Last gear of a small robot's drive, which carries the wheel. Datum: wheel axis, z = 0 on the gearbox's outer face, z inward.

- Driving pinion: 16 teeth, module 0.5, 20 degrees, shift +0.1; 12 mm away, z = 1.5 to 6.2. The pair must give 2:1.
- Wheel: fits the common hobby shaft, 5.4 mm with flats 3.7 mm apart, from z = 0 to -10. It is pushed on and pulled off by hand.
- Housing: a plain bearing of 7.1 mm bore and 9.8 mm outside, standing from its floor to z = 4.5. The floor's inside is at z = 1.2.
- A 2 mm knurled steel axle begins at z = -8.5, runs inward, and must turn with this part.
- Another gear on that axle begins at z = 6.0.
- Wheel load at z = -18: 6 N driving, 23 N standing. Torque: 0.24 N m stalled.
- 24,000 a year.

Gear, journal and wheel shaft turn together, so they are one acetal moulding. The 32 teeth are 4.4 mm wide, because a stall puts 0.24 / 0.008 = 30 N on them, about 40 MPa at the root.

The housing's bearing stands where the gear's middle would be. I hollow the gear to 10.6 mm across and join its rim to the 7 mm journal by a web 1.3 mm thick at the back. Bearing and teeth then share the same length.

The shaft has the standard flats, with 0.5 mm radii at their root. Two slides in the mould form it, so the flats need no draft and grip the wheel along their whole length.

The 23 N at 18 mm would bend plain acetal too far. The steel axle is therefore pressed 14.4 mm deep into a 1.98 mm bore. The gate lies in a well 0.6 mm deep, below the face that meets the next gear.

CAD program (build123d, mm):

```python
"""Output gear."""

import math
from build123d import *

MODULE = 0.5
PRESSURE_ANGLE = 20
BACKLASH = 0.08
STAGES = ((9, 36, 0.4), (12, 36, 0.3), (16, 32, 0.1), (16, 32, 0.1))
TIP_LAND = 0.3 * MODULE
OUTPUT_GEAR_Z = (1.5, 5.9)  # the widths keep the tooth roots under 45 MPa when stalled at 9 V
OUTPUT_RECESS_R, OUTPUT_WEB = 5.3, 1.3  # the cover's bearing reaches into the output wheel, up to its web
GATE_WELL_D, GATE_WELL_FLOOR_D, GATE_WELL_DEPTH = 2, 1.7, 0.6  # sinks the stub of a gate below a gear's running face
OUTPUT_WELL_X = 2.5
PIN_D = 2
AXLE_Z = -8.5
AXLE_PRESS = 0.02  # in acetal; the crests of its knurls stand 0.05 more
LEAD_IN = 0.3
JOURNAL_D = 7
SHAFT_D, SHAFT_FLATS, SHAFT_L = 5.4, 3.7, 10  # the usual two-flat shaft of hobby wheels
SHAFT_HOLE, SHAFT_ROOT_R = 1.6, 0.5
JOURNAL_END = OUTPUT_GEAR_Z[1] - OUTPUT_WEB
ON_FLOOR = (Align.CENTER, Align.CENTER, Align.MIN)
HANGING = (Align.CENTER, Align.CENTER, Align.MAX)


def gear_outline(teeth, shift, half_pitch=False):
    """Involute teeth with round roots, with a tooth on +x, or a gap if turned by half a pitch."""
    pitch_r, alpha = MODULE * teeth / 2, math.radians(PRESSURE_ANGLE)
    base_r, root_r, tip_r = pitch_r * math.cos(alpha), pitch_r + MODULE * (shift - 1.25), pitch_r + MODULE * (shift + 1)
    thickness = MODULE * (math.pi / 2 + 2 * shift * math.tan(alpha)) - BACKLASH / 2

    def half_angle(r):
        phi = math.acos(min(base_r / r, 1))
        return thickness / (2 * pitch_r) + math.tan(alpha) - alpha - math.tan(phi) + phi

    while 2 * tip_r * half_angle(tip_r) < TIP_LAND:
        tip_r -= 0.01
    radii = [base_r + (tip_r - base_r) * part for part in (0, 0.15, 0.4, 0.7, 1)]
    step = 2 * math.pi / teeth

    def point(tooth, r, side):
        angle = (tooth + half_pitch / 2) * step + side * half_angle(r)
        return r * math.cos(angle), r * math.sin(angle)

    with BuildSketch() as outline:
        with BuildLine():
            for k in range(teeth):
                for side in (-1, 1):
                    Spline(*[point(k, r, side) for r in radii])
                ThreePointArc(*[point(k, tip_r, side) for side in (-1, 0, 1)])
                ThreePointArc(point(k, base_r, 1), point(k + 0.5, root_r, 0), point(k + 1, base_r, -1))
        make_face()
    return outline.sketch


def wheel_outline(stage, half_pitch=False):
    return gear_outline(STAGES[stage][1], -STAGES[stage][2], half_pitch)


def circles(part, radius, z):
    """The round edges of that radius at that height."""
    return [e for e in part.edges().filter_by(GeomType.CIRCLE) if abs(e.radius - radius) < 1e-3 and abs(e.arc_center.Z - z) < 1e-3]


def gate_well(x, back):
    """The dimple in a gear's back on whose floor it is gated."""
    with BuildPart() as well:
        with Locations((x, 0, back)):
            Cone(GATE_WELL_FLOOR_D / 2, GATE_WELL_D / 2, GATE_WELL_DEPTH, align=HANGING)
    return well.part


face, back = OUTPUT_GEAR_Z
bore_r = (PIN_D - AXLE_PRESS) / 2
with BuildPart() as gear:
    Cylinder(SHAFT_D / 2, SHAFT_L, align=HANGING)
    with BuildSketch(Plane.YZ), Locations((0, -SHAFT_L)), GridLocations(SHAFT_FLATS + SHAFT_D, 0, 2, 1):
        RectangleRounded(SHAFT_D, 2 * SHAFT_L, SHAFT_ROOT_R)
    extrude(amount=SHAFT_D, both=True, mode=Mode.SUBTRACT)
    chamfer(gear.edges().group_by(Axis.Z)[0], LEAD_IN)
    extrude(Plane.XY.offset(face) * wheel_outline(3), back - face)
    Cylinder(OUTPUT_RECESS_R, JOURNAL_END, align=ON_FLOOR, mode=Mode.SUBTRACT)
    Cylinder(JOURNAL_D / 2, JOURNAL_END, align=ON_FLOOR)
    chamfer(circles(gear, JOURNAL_D / 2, 0), LEAD_IN)
    fillet(circles(gear, JOURNAL_D / 2, JOURNAL_END) + circles(gear, OUTPUT_RECESS_R, JOURNAL_END), LEAD_IN)
    Hole(SHAFT_HOLE / 2)
    with Locations((0, 0, AXLE_Z)):
        Cylinder(bore_r, back - AXLE_Z, align=ON_FLOOR, mode=Mode.SUBTRACT)
    chamfer(circles(gear, bore_r, back), LEAD_IN)
    add(gate_well(OUTPUT_WELL_X, back), mode=Mode.SUBTRACT)

result = gear.part
```
